We need a rear cover for a heater module. It closes the housing and carries the electronics and gas valves inside, so that they come away with it. Quantity: 100 a year.

From the cover's centre:
- Frame rebate 122 × 70 mm, 2.5 mm corners, with 1.52 mm left for the cover above a squeezed gasket.
- Posts with M4 threads at x ±50.5, y ±24.5.
- A circuit board on M3 standoffs at x ±39, y ±23.
- Two power sockets with M16 thread and 20 mm flange, and cable plugs 17 mm across. Place them side by side in the upper half.
- A valve block, 48 × 14 mm, centred at y −16. It has M3 threads at x ±20 and gas ports at x ±9. The ports' fittings, 11.5 mm over their corners, screw in from outside.

The cover is opened for service and wiped with alcohol. There is no IP rating to meet.

Everything here fastens through a flat sheet, so the cover is a laser-cut blank of 1.52 mm stainless 304, which comes flush in its rebate. It measures 121.4 × 69.4 mm with 2.2 mm corners and has 0.3 mm of room round it.

The sockets go at x ±15, y +16, in 16.2 mm holes. At 30 mm apart their flanges are 10 mm clear of each other, and gloved fingers can turn the 17 mm plugs.

The gas fittings pass through 12.5 mm holes and tighten on the valve block itself, so the sheet is not squeezed in a gas joint. The block hangs on its own two screws in 3.4 mm holes, with 3 mm of metal left beside the fittings' holes.

Four 4.5 mm holes take the cover's M4 screws and four of 3.4 mm the board's standoffs. Tumbling takes off the laser's burrs before polishing.

CAD program (build123d, mm):

```python
"""Heater cover."""

from build123d import *

SHEET = 1.52
CLEAR = {2.5: 2.9, 3: 3.4, 4: 4.5}
MODULE_W = 130
MODULE_H = 78
SMALL = (MODULE_W, MODULE_H)
PANEL_INSET, PANEL_R = 4.3, 2.2
POST_INSET = 14.5
POST_REACH = 130
BOARD_HOLES = [(x, y) for x in (-39, 39) for y in (-23, 23)]
BUS_AT = [(-15, 16), (15, 16)]
BUS_HOLE = 16.2
COOLER_AT = (0, -16)
COOLER_PORTS = (-9, 9)
COOLER_SCREWS = (-20, 20)
CUT = Mode.SUBTRACT


def about(size, middle=0):
    return middle - size / 2, middle + size / 2


def post_points(size):
    """The corners of a cover, and the middle of any side whose corner posts stand more than POST_REACH apart; this cover has none."""
    xs, ys = ([*about(side - 2 * POST_INSET), *[0] * (side - 2 * POST_INSET > POST_REACH)] for side in size)
    return [(x, y) for x in xs for y in ys]


def panel_outline(size, holes):
    """A plate that fits a frame's rebate, with its holes as (diameter, points)."""
    with BuildSketch() as outline:
        RectangleRounded(size[0] - 2 * PANEL_INSET, size[1] - 2 * PANEL_INSET, PANEL_R)
        for d, points in holes:
            with Locations(*points):
                Circle(d / 2, mode=CUT)
    return outline.sketch


def cover(size, board_xs, holes):
    stands = [(x + u, v) for x in board_xs for u, v in BOARD_HOLES]
    with BuildPart() as part:
        extrude(panel_outline(size, [(CLEAR[4], post_points(size)), (CLEAR[3], stands), *holes]), amount=SHEET)
    return part.part


x, y = COOLER_AT

result = cover(SMALL, [0], [(BUS_HOLE, BUS_AT), (12.5, [(x + u, y) for u in COOLER_PORTS]), (CLEAR[3], [(x + u, y) for u in COOLER_SCREWS])])
```
